An oil-filled thruster breathes through a sprung piston and a rubber diaphragm. This cover holds them in. Datum: the centre of the block's face that it is screwed to, z outward.

Requirements:
- The face is 58 round, but cut back to x −18 on both sides of the connector's boss, which is 32 wide. It has M3 threads at x ±13, y ±21.5.
- It presses on the end of a plastic sleeve, 34 inside and 38.9 outside, which clamps the diaphragm's rim.
- The spring is 17 outside. At most it is squeezed to 18 long, by warm oil, and pushes with 26 N. When the thruster is full, it stands on the piston at z −16 and is 24 long, pushing with about 21 N.
- The piston's 6 mm stem must then be flush with the cover's outside, at z 11, as the filling mark.
- Seawater must reach the piston freely.
- A connector is tightened with a spanner beside the block; stay within 22 of the centre on the −x side.
- Seawater, 1500 m. 120 a year.

The sea stands on both sides of this cover, so it carries only the spring's 26 N and the squeeze on the sleeve. A 4 mm plate of anodised 6061-T6 is plenty, milled from flat bar.

The spring needs its seat at 24 − 16 = 8 outside the face, and the stem's mark lies at 11. A central boss, 28 across, reaches that height. Inside it an 18 mm well, 8 deep, guides the 17 mm spring and leaves a 3 mm floor under it.

An 8 mm hole in that floor does two jobs: the stem shows through it, and the ring left round the 6 mm stem, 22 mm², lets water in and out. The well is narrower than the sleeve's 34 bore, so the plate bears on the sleeve all round.

The disc is 58 across like the block, and is cut flat 20 from the centre for the spanner. The boss's outer edge is rounded to 5 mm.

The model, in build123d:

```python
"""Diaphragm cover. Here z runs inward, against the brief's: the block's face lies at z = -29 and the cover's outside at z = -40."""

from build123d import *

CLEAR = {3: 3.4, 4: 4.5, 5: 5.5, 6: 6.6, 8: 9.0, 12: 13.5}
TIP = -40
CAP_FACE = -29
COVER_D, COVER_FLAT, COVER_THICK, COVER_SCREWS = 58, -20, 4, [(x, y) for x in (-13, 13) for y in (-21.5, 21.5)]
COVER_BOSS, COVER_DOME, SPRING_WELL, SPRING_SEAT, VENT = 28, 5, 18, -37, 8
LOW, HIGH = (Align.CENTER, Align.CENTER, Align.MIN), (Align.CENTER, Align.CENTER, Align.MAX)


def drill(diameter, depth):
    Cylinder(diameter / 2, depth, align=HIGH, mode=Mode.SUBTRACT)


with BuildPart() as cover:
    with BuildSketch(Plane.XY.offset(CAP_FACE)):
        Circle(COVER_D / 2)
        split(bisect_by=Plane.YZ.offset(COVER_FLAT))
        with Locations(*COVER_SCREWS):
            Circle(CLEAR[3] / 2, mode=Mode.SUBTRACT)
    extrude(amount=-COVER_THICK)
    with Locations((0, 0, TIP)):
        Cylinder(COVER_BOSS / 2, CAP_FACE - TIP, align=LOW)
    fillet(cover.edges().group_by(Axis.Z)[0], COVER_DOME)
    with Locations((0, 0, CAP_FACE)):
        drill(SPRING_WELL, CAP_FACE - SPRING_SEAT)
        drill(VENT, CAP_FACE - TIP)

result = cover.part
```
